On its left side, a drone's camera pod turns on this part, and the pod's cables leave through it. The cables are a 1.1 mm lead and three 0.5 mm cores. Their plugs are already on, so nothing can be threaded.

Distances run outward along the tilt axis from the pod's middle. The pod's boss reaches from 14.6 to 17.45 mm. Its bore is 6.0 mm and opens to 6.9 mm over the last 1.1 mm. The fork's foot begins at 17.7 mm with a 5.9 mm bore, which steps up to 6.4 mm at 19.4 mm and runs out through the cheek at 25.2 mm. The foot has a slit 3 mm wide on one side, from bore to outside.

The pod tilts through 110° at 120° a second. In a drop the pivot takes about 5 N. It goes in from outside, after the pod is in place, and must stay there without tools or glue. Yearly need: 30,000.

Since the plugs can't pass, I make the bush a C: a 3 mm slit along its whole length lets the cables be laid in from the side. The same slit lets it close as it is pushed home.

Acetal suits both jobs, because it springs back and runs dry against the pod. It is moulded with a slide for the bore.

The journal is 5.8 mm across, 0.2 mm less than the pod's bore. The inner bore is about 4 mm, which leaves a wall of some 0.9 mm and room for all the cables.

A 6.45 mm head seats on the step at 19.4 mm, with a slight press in its 6.4 mm hole. A barb, 6.5 mm across, springs out just behind the foot's inner face, with 0.12 mm of play. Head and barb hold the bush both ways. The flared mouth of the pod's bore turns clear of the barb.

The part in build123d (millimetres):

```python
"""Trunnion."""

from functools import cache
from math import radians, tan
from build123d import *

DRAFT = 1.0
RIB_DRAFT = 0.6
FOOT_X = 17.7
TRUNNION_D = 5.8
TRUNNION_SEAT_D = 6.45
TRUNNION_BORE = 4
TRUNNION_X = (14.6, 17.45, 19.4, 23)
CABLE_SLOT = 3
FORK_LAND_D = 5.9
TRUNNION_BARB = 0.3


def flat(points, plane=Plane.XY):
    return Face(Wire.make_polygon([plane.from_local_coords(tuple(p)) for p in points]))


def spun(points):
    """A solid of revolution about z, from its corners (radius, height)."""
    return Solid.revolve(flat(points, Plane.XZ), 360, Axis.Z)


def peg(x, y, d, z0, z1, draft=RIB_DRAFT):
    """A round boss or core pin, d across at z0, that narrows toward z1 (widens, with a negative draft)."""
    plane, long = Plane((x, y, z0), z_dir=(0, 0, z1 - z0)), abs(z1 - z0)
    return Solid.make_cone(d / 2, d / 2 - long * tan(radians(draft)), long, plane) if draft else Solid.make_cylinder(d / 2, long, plane)


def rib(x0, x1, y0, y1, z0, z1, draft=RIB_DRAFT):
    """A block of these sizes at z0 that narrows toward z1 (widens, with a negative draft)."""
    (x0, x1), (y0, y1) = sorted((x0, x1)), sorted((y0, y1))
    lean = abs(z1 - z0) * tan(radians(draft))
    level = lambda z, e: [(x0 + e, y0 + e, z), (x1 - e, y0 + e, z), (x1 - e, y1 - e, z), (x0 + e, y1 - e, z)]
    a, b = level(z0, 0), level(z1, lean)
    return Solid(Shell([flat(a), flat(b), *(flat([a[k - 1], a[k], b[k], b[k - 1]]) for k in range(4))])).fix()


ALONG_X = Location(Plane((0, 0, 0), x_dir=(0, 1, 0), z_dir=(1, 0, 0)))  # lays z along x


def trunnion_body(start, *barb):
    """A journal for the pod, and a head that seats on the step in the fork's foot."""
    _, _, step, end = TRUNNION_X
    r, seat = TRUNNION_D / 2, TRUNNION_SEAT_D / 2
    return spun([(0, start), (r - 0.3, start), (r, start + 0.3), *barb, (r, step), (seat - 0.15, step), (seat, step + 0.4), (seat, end), (0, end)])


@cache
def make_trunnion():
    r, tip, face = TRUNNION_D / 2, FORK_LAND_D / 2 + TRUNNION_BARB, FOOT_X - 0.12
    with BuildPart() as trunnion:  # a split bush: the cables are laid in from the side, and its barb springs out behind the fork's foot
        add(trunnion_body(TRUNNION_X[0], (r, face - 0.8), (tip, face - 0.1), (tip, face), (r, face)))
        add([peg(0, 0, TRUNNION_BORE + 0.05, TRUNNION_X[3], 0, 0.5), ALONG_X * rib(-CABLE_SLOT / 2, CABLE_SLOT / 2, 0, 30, 0, 9, -DRAFT)], mode=Mode.SUBTRACT)
    return trunnion.part


result = make_trunnion()
```
